At full stroke a grinder's loaded table lifts the far side of its saddle with 604 N. A sprung strap on each side must hold it down, also as the bearing surfaces wear.

Heights are below the saddle's flat underside, distances outward from the bed's midplane. The strap hooks under a ledge whose lower face is at 16, in a groove 10 high with its root at 172. The bed's side lies at about 182.5. The saddle's underside is solid out to 218. A bearing strip 9 wide, 96 long and 1.5 thick goes between strap and ledge, from 173 outward. The ledge is usable over 297, and the saddle travels 197.

The force comes from stacks of disc springs, 12.5 across: 7 high when free, 6 at 435 N. They sit under the heads of 6 mm shoulder screws with shoulders of 16. Dusty; 600 a year.

I make the keep a lever. A heel 4 wide stands on the saddle, the springs push up in the middle, and a tongue presses under the ledge. From the heel it is 20 to the screws and 36.5 to the strip's middle, so three stacks give 3 x 435 x 20 / 36.5 = 715 N against 604. The top is relieved by 1 between heel and tongue, so only the heel touches.

As the strip wears, the springs follow, and the keep tips onto the heel's inner edge, 18 from the screws and 34.5 from the strip's middle. There the stacks give 3 x 435 x 18 / 34.5 = 681 N at first, and about 0.22 of wear still leaves 604 N.

The length is 297 - 197 = 100. The tongue is 6.5 thick, which with the strip leaves 2 free in the groove. At its root it sees 715 x 7.5 / (100 x 6.5² / 6) = 8 N/mm², so grey iron will do, milled all over. Pockets of 13 from below seat the stacks 16 - 6 = 10 under the saddle.

The model, in build123d:

```python
"""Keep. Origin on its top, level with the saddle's underside, at the middle screw, 194 from the bed's midplane; x points outward, z up."""

from build123d import *

UP = (0, 0, 1)
DOWN = (0, 0, -1)
RIGHT = (1, 0, 0)
BACK = (0, 1, 0)
CUT = Mode.SUBTRACT
CLEAR = {3: 3.4, 4: 4.5, 5: 5.5, 6: 6.6, 8: 9, 10: 11, 12: 13.5}
LINER_T = 1.5
LEDGE_X, LEDGE_T = 172, 14  # the root and the thickness of the ledges that the saddle's keeps hook under
SADDLE_GAP = 2
KEEP_X = 194
KEEP_HOLES = (-36, 0, 36)
KEEP_IN, KEEP_OUT, KEEP_L, KEEP_H = -9, 22, 100, 24  # its body, from its screws
KEEP_HEEL = 4
KEEP_RELIEF = 1
KEEP_SHOULDER = 16
DISC_D = 12.5
STACK_FITTED = 6


def aim(at, way, turn=0):
    """A place whose z points along way."""
    return Plane(at, x_dir=(0, 1, 0) if way[0] else (1, 0, 0), z_dir=way).location * Rot(0, 0, turn)


def outline(plane, points):
    """A closed sketch through (u, v) or (u, v, corner radius)."""
    with BuildSketch() as sketch:
        Polygon(*[p[:2] for p in points], align=None)
        for u, v, radius in [p for p in points if len(p) == 3 and p[2]]:
            fillet(sketch.vertices().sort_by_distance((u, v, 0))[0], radius)
    return plane * sketch.face()


def frame(u0, u1, v0, v1, radius=0):
    return [(u0, v0, radius), (u1, v0, radius), (u1, v1, radius), (u0, v1, radius)]


def prism(axis, start, end, points, mode=Mode.ADD):
    """Extrudes an outline along X (drawn in y, z), Y (x, z) or Z (x, y)."""
    plane, way = {"X": (Plane.YZ.offset(start), RIGHT), "Y": (Plane.XZ.offset(-start), BACK), "Z": (Plane.XY.offset(start), UP)}[axis]
    extrude(outline(plane, points), amount=end - start, dir=way, mode=mode)


def block(x0, x1, y0, y1, z0, z1, mode=Mode.ADD):
    with Locations(((x0 + x1) / 2, (y0 + y1) / 2, (z0 + z1) / 2)):
        Box(abs(x1 - x0), abs(y1 - y0), abs(z1 - z0), mode=mode)


def bosses(places, way, d, length, mode=Mode.ADD):
    with Locations(*[aim(at, way) for at in places]):
        Cylinder(d / 2, length, align=(Align.CENTER, Align.CENTER, Align.MIN), mode=mode)


def holes(places, way, d, depth):
    bosses(places, way, d, depth, CUT)


KEEP_TOE, KEEP_FACE, KEEP_SEAT = LEDGE_X + 1 - KEEP_X, -SADDLE_GAP - LEDGE_T - LINER_T, STACK_FITTED - KEEP_SHOULDER
KEEP_PLAN, KEEP_POCKET = frame(KEEP_TOE, KEEP_OUT, -KEEP_L / 2, KEEP_L / 2, 2), DISC_D + 0.5

with BuildPart() as keep:
    prism("Z", -KEEP_H, 0, KEEP_PLAN)
    block(KEEP_TOE, KEEP_IN, -KEEP_L, KEEP_L, KEEP_FACE, 0, CUT)
    block(KEEP_IN, KEEP_OUT - KEEP_HEEL, -KEEP_L, KEEP_L, -KEEP_RELIEF, 0, CUT)
    holes([(0, y, 0) for y in KEEP_HOLES], DOWN, CLEAR[6], KEEP_H)
    holes([(0, y, KEEP_SEAT) for y in KEEP_HOLES], DOWN, KEEP_POCKET, KEEP_H)

result = keep.part
```
